- Make the anchorage behind one of four lifting points on an outdoor cabinet's side walls; 800 a year.
- The wall is 2.66 mm steel sheet. The pad lies on its inner face. At this point the wall's top edge is welded to the roof, about 1507 mm above the ground.
- Outside, a removable lifting plate 12.7 mm thick is held by two M12 × 30 bolts, one above the other, 44 mm apart, centred 1357 mm above the ground.
- The sling's eye is about 111 mm above the middle of the bolts and 35 mm out from the wall.
- Load: 700 kg on four equal slings up to 30° from upright. Each lifts 700 × 9.81/4 = 1.7 kN and pulls inward 1.7 × tan 30° = 1.0 kN.
- With the plates taken off, no opening into the cabinet may remain, for rain or for a wire.

The bolts need a deep thread that does not open into the cabinet, and the thin wall needs help with the slings' inward pull. A 200 mm length of 25.4 mm square mild steel bar gives both. It is sawn, drilled and tapped in a jig, then seal welded to the wall.

The bolts reach 30 − 12.7 − 2.66 = 14.6 mm into the pad. The M12 threads are 17.5 mm deep, and the drill's point stops 1.3 mm short of the far face. A 20 mm bar would be drilled through, as even 14.6 mm of thread needs about 21 mm of hole.

The bar stands upright from 1300 to 1500 mm. The holes are near its lower end, so most of its length runs up towards the roof. There the roof's edge takes most of the inward 1.0 kN, which the 2.66 mm wall would otherwise take in bending.

The threads are plugged while the shell is powder coated. The lift itself is still to be tested.

The part in build123d (millimetres):

```python
"""Lifting pad."""

import math
from functools import cache
from build123d import *

PITCH = {3: 0.5, 4: 0.7, 5: 0.8, 6: 1, 8: 1.25, 9.525: 25.4 / 16, 10: 1.5, 12: 1.75, 12.7: 25.4 / 13, 16: 1.5, 20: 1.5}
LIFT_Z = 1357
LIFT_BOLTS = 44
LIFT_PAD, LIFT_PAD_Z, LIFT_THREAD = 25.4, (1300, 1500), 17.5  # square bar
LIFT_PAD_ENDS = sorted(LIFT_Z - z for z in LIFT_PAD_Z)


def outline(points, plane=Plane.XY):
    """A closed sketch; a third number rounds that corner."""
    if sum(a[0] * b[1] - b[0] * a[1] for a, b in zip(points, points[1:] + points[:1])) < 0:
        points = points[::-1]
    corners = []
    for before, (x, y, *radius), after in zip(points[-1:] + points, points, points[1:] + points[:1]):
        p = Vector(x, y)
        a, b = ((Vector(*q[:2]) - p).normalized() for q in (before, after))
        if radius:
            r, half = radius[0], math.radians(a.get_angle(b)) / 2
            corners.append([p + a * (r / math.tan(half)), p + (a + b).normalized() * (r / math.sin(half) - r), p + b * (r / math.tan(half))])
        else:
            corners.append([p])
    edges = []
    for this, following in zip(corners, corners[1:] + corners[:1]):
        if len(this) == 3:
            edges.append(Edge.make_three_point_arc(*this))
        if (this[-1] - following[0]).length > 1e-6:
            edges.append(Edge.make_line(this[-1], following[0]))
    return plane * Face(Wire(edges))


def block(x, y, z, mode=Mode.ADD):
    """A box between two values on each axis."""
    with Locations((sum(x) / 2, sum(y) / 2, sum(z) / 2)):
        Box(abs(x[1] - x[0]), abs(y[1] - y[0]), abs(z[1] - z[0]), mode=mode)


def turned(profile, at=Location(), mode=Mode.ADD):
    """A body of revolution from (radius, height) corners."""
    revolve(at * outline(profile, Plane.XZ), Axis.Z.located(at), mode=mode)


def tapped_bore(d, mouth, end):
    """Corners of a blind tapped hole, from its mouth to the drill's point."""
    way, core = math.copysign(1, end - mouth), (d - PITCH[d]) / 2
    floor = end + way * 2 * PITCH[d]
    return [(d / 2, mouth), (d / 2, end), (core, end), (core, floor), (0, floor + way * 0.6 * core)]


def pair(spacing, middle=0):
    return [middle - spacing / 2, middle + spacing / 2]


@cache
def make_lifting_pad():
    """It runs up to the roof, which takes the slings' inward pull. Tapped blind and seal welded, so the cabinet stays shut when the lifting
    plates are taken off. The origin lies on the wall's inner face, midway between the two bolts, 1357 above the ground; y points down, and z into
    the cabinet"""
    with BuildPart() as pad:
        block(pair(LIFT_PAD), LIFT_PAD_ENDS, (0, LIFT_PAD))
        for y in pair(LIFT_BOLTS):
            turned([(0, 0), *tapped_bore(12, 0, LIFT_THREAD)], Pos(0, y, 0), Mode.SUBTRACT)
    return pad.part


result = make_lifting_pad()
```
